When a small powered vehicle brakes hard in reverse, its nose lifts and it settles on two little wheels at the back. This part holds one of them under the frame. Take the wheel's axis as datum: it lies 48 mm above the floor. The wheel is 60 mm in diameter and 20 mm wide, and turns on a 12 mm sleeve that passes squarely through the part. The wheel's middle is 25 mm outboard of the part's centre plane. The frame's side rail, 25 mm square steel tube, has its underside 193 mm above the axis, directly over the part, but ends 28 mm ahead of the axis. Two 7 mm holes pierce that underside on its centre line, 44 and 84 mm ahead of the axis. The wheel takes up to 700 N upward, shock included. Ten a year, used indoors.

The rail stops 28 mm short of the wheel's axis, so a vertical arm would miss it. I lean the arm 18.5° forward, which brings its top to 65 mm ahead of the axis, well inside the rail's end. The top is mitred at the same 18.5° to sit flat for welding. It covers the rail from 51 to 78 mm ahead of the axis, between the two holes, and clears both by more than 2 mm. The lean can't be much steeper: at 21° the top would cover 61 to 87 mm, so the front wall, which the load pulls on, would stand over the forward hole and have up to 6.5 mm of its width with nothing to weld to.

With the weld 65 mm ahead of the axis, 700 N makes 45 N m fore and aft and 17 N m sideways. In 25 × 25 × 2 mm tube, with a section modulus of about 1,230 mm³, that adds up to about 55 MPa with compression. S355 takes it easily, and the tube is as wide as the rail.

The sleeve passes through a 12.2 mm hole in both walls. Below it the tube runs on for 18 mm to a square end. That keeps metal round the hole, yet the corners stay within the wheel's 30 mm radius, so the arm never touches the floor first. Sawing and one jig-drilled hole make the part.

CAD program (build123d, mm):

```python
"""Anti-tip arm. The origin lies on the wheel's axis, in the middle of the tube; z runs up along the leaning tube, and x forward.
TIP_WHEEL_AT (rearward, up) and RAIL_Z are measured from the floor under the drive axle."""

import math
from collections import namedtuple
from build123d import *

Y = Vector(0, 1, 0)
PITCH = {3: 0.5, 4: 0.7, 5: 0.8, 6: 1, 8: 1.25, 10: 1.5, 12: 1.75}  # ISO metric coarse
SINK = {3: 6.8, 5: 11.3}  # countersinks for ISO 10642 heads
Holes = namedtuple("Holes", "kind d depth along spots")
CLEAR = {3: 3.4, 4: 4.5, 5: 5.5, 6: 6.6, 8: 9}
TUBE, TUBE_WALL = 25, 2
RAIL_Z = 253.5
RAIL_UNDER = RAIL_Z - TUBE / 2
TIP_WHEEL_AT = (170, 48)
TIP_ANGLE = 18.5  # lands the top between the two holes in the rail's underside
TIP_ARM_L = 18
TIP_REACH = (RAIL_UNDER - TIP_WHEEL_AT[1]) / math.cos(math.radians(TIP_ANGLE))
TIP_ARM_HOLES = [Holes("drill", 12.2, TUBE, -Y, [(0, TUBE / 2, 0)])]


def drill(groups):
    """Cuts groups of holes in the piece that is being built."""
    hanging = dict(align=(Align.CENTER, Align.CENTER, Align.MAX), mode=Mode.SUBTRACT)
    for kind, d, depth, along, spots in groups:
        with Locations(*[Plane(spot, z_dir=-along) for spot in spots]):
            Cylinder((CLEAR[d] if kind == "sink" else d) / 2, depth, **hanging)
            if kind == "blind tap":
                Cylinder((d - PITCH[d]) / 2, depth + 3 * PITCH[d], **hanging)
            if kind == "blind ream":
                Cylinder(round(d - 0.2, 1) / 2, depth + 0.5, **hanging)
            if kind == "sink":
                Cone(CLEAR[d] / 2, SINK[d] / 2, (SINK[d] - CLEAR[d]) / 2, **hanging)


start = -TIP_ARM_L
end = TIP_REACH
holes = TIP_ARM_HOLES
size = (TUBE, TUBE, TUBE_WALL)
mitres = (0, TIP_ANGLE)

width, height, wall = size
with BuildPart() as tube:
    with BuildSketch(Plane.XY.offset(start - width)):
        RectangleRounded(width, height, wall + 1)
        RectangleRounded(width - 2 * wall, height - 2 * wall, 1, mode=Mode.SUBTRACT)
    extrude(amount=end - start + 2 * width)
    for z, mitre, keep in zip((start, end), mitres, (Keep.TOP, Keep.BOTTOM)):
        split(bisect_by=Plane((0, 0, z), z_dir=(-math.tan(math.radians(mitre)), 0, 1)), keep=keep)
    drill(holes)

result = tube.part
```
